- Two of these a machine, 200 a year: one at each end of a linear rail on a lab robot, to keep the carriage on the rail if the control fails.
- Datum: end of the rail, on its axis, at the wall's face; x outward along the rail, y away from the wall, z up, in mm.
- The rail is 42 wide and 9.5 high, on an 8 mm aluminium wall that can be tapped.
- An anodised plate rides on the carriage, from y 16 to 24 and z -29 to 110. Its edge is to be caught at x 0.
- The belt motor can push with 44 N when it stalls. The carriage and all that it bears weigh about 4 kg and run at about 0.5 m/s. The hit should not mark the plate.
- Free room: x 0 to 17, z -30 to 65.

The stop has to reach past the carriage and catch the plate's edge without marking it. A plain acetal block does that, softer than the anodised edge, and is milled from one side.

It is 20 mm high, so it overlaps the plate by 4 mm. Over its 38 mm length that gives 152 mm² of contact, and 44 N makes only 0.3 MPa. At 16 mm long it stays inside the 17 mm of wall beyond the rail.

The push acts about 18 mm from the wall and tries to tip the block over its far edge, 8 mm behind the screws: 44 x 18 / 8 = 99 N, or 50 N for each of two M3 screws. They stand 18 mm apart on the block's middle line. Counterbores 6 mm deep sink their heads well below the face.

A runaway carriage strikes harder than that steady push: 4 kg at 0.5 m/s bring 0.5 J. The acetal under each screw head, 14.7 mm², yields at about 65 MPa, or 0.96 kN, which an M3 screw bears easily. The two heads then hold 1.91 x 8 / 18 = 0.85 kN at the plate, 5.6 MPa on the contact, and sink in by 0.5 / 1.91 = 0.26 mm to take up the hit. So the block holds and the plate stays unmarked, but the screws must be tightened again after such a crash.

The part in FreeCAD (millimetres):

```python
"""End stop. The origin is the middle of its foot, at x 8, y 0, z 3 from the brief's datum; here y points up and z away from the wall."""

import FreeCAD as App
import Part
from FreeCAD import Vector

CLEAR = {2.5: 2.9, 3: 3.4, 4: 4.5, 5: 5.5, 6: 6.6}  # ISO 273 clearance holes

STOP = (16, 38, 20)
STOP_SCREWS = [(0, -9), (0, 9)]


def counterbore(x, y, top, d, across, depth):
    """Screw hole down through the part, with room for the head below top."""
    hole = Part.makeCylinder(CLEAR[d] / 2, top + 2, Vector(x, y, -1))
    head = Part.makeCylinder(across / 2, depth + 1, Vector(x, y, top - depth))
    return hole.fuse(head)


block = Part.makeBox(*STOP, Vector(-STOP[0] / 2, -STOP[1] / 2, 0))
screws = [counterbore(x, y, STOP[2], 3, 6.5, 6) for x, y in STOP_SCREWS]

result = block.cut(screws).removeSplitter()
Part.show(result)
```
